Each corner of the robot's base glows blue, through a piece that turns a row of LEDs into an even band. There are four on a robot, 800 a year.

It sits on a 6 mm aluminium lid, in a gap 19 mm high under the deck. Take the centre of the lid's rounded corner as datum. The lid is flat out to a radius of 66 mm, beyond which its edge rounds off. Two M3 threads through the lid are at 59 mm radius, 15 and 75 degrees round the quarter turn. The wires drop through a bush at 30 mm radius, 45 degrees.

The LED strip is self-adhesive, 10 mm high and 2 mm thick, gives off 1 W, and needs a smooth curved face to stick to. The outside gets wiped with a damp cloth. No load to speak of.

The strip should shine outward through something milky, so I use a quarter ring of opal acrylic. The strip sticks to its inner face, and the light crosses 10 mm of acrylic before anyone sees it. The usual strip has its adhesive on the back and would shine inward from here, so I order this one with clear adhesive on its lit face.

The ring runs from 54 to 64 mm radius. The outside stays 2 mm within the lid's flat, and the strip inside stays clear of the wires' bush. It is 12 mm high, which leaves 1 mm above and below the strip.

Being the same section all the way up, it is cut by laser from 12 mm sheet. No mould is needed, and the laser leaves a smooth face for the adhesive.

Two 3.4 mm holes take M3 x 16 screws, which enter the lid by 4 mm. They leave 3.3 mm of acrylic on each side. But they stand between the strip and the outside, and steel screws, 3 mm thick, would leave two dark stripes in a band that should be even. The screws are therefore clear polycarbonate, which lets the light through, M3 x 16 and tightened gently; they have next to nothing to hold. With their heads on, up to 2.4 mm high, the stack is under 15 mm high, well inside the 19 mm gap. The model below is the ring alone; the strip and the screws are bought.

CAD program (CadQuery, mm):

```python
"""Light diffuser."""

import math
import cadquery as cq

CLEAR = {3: 3.4, 4: 4.5, 5: 5.5, 6: 6.6, 8: 9}
LIGHT_R, LIGHT_W, LIGHT_H, LIGHT_SCREW_ANGLES = 64, 10, 12, (15, 75)


def ring(radius, count, start=0):
    return [(radius * math.cos(math.radians(start + 360 * k / count)), radius * math.sin(math.radians(start + 360 * k / count))) for k in range(count)]


LIGHT_SCREWS = [ring(LIGHT_R - LIGHT_W / 2, 1, angle)[0] for angle in LIGHT_SCREW_ANGLES]

diffuser = (
    cq.Workplane("XY")
    .circle(LIGHT_R)
    .circle(LIGHT_R - LIGHT_W)
    .extrude(LIGHT_H)
    .intersect(cq.Workplane("XY").rect(LIGHT_R + 1, LIGHT_R + 1, centered=False).extrude(LIGHT_H))
    .cut(cq.Workplane("XY").pushPoints(LIGHT_SCREWS).circle(CLEAR[3] / 2).extrude(LIGHT_H))  # for clear polycarbonate screws; steel ones would leave dark stripes
)

result = diffuser
```
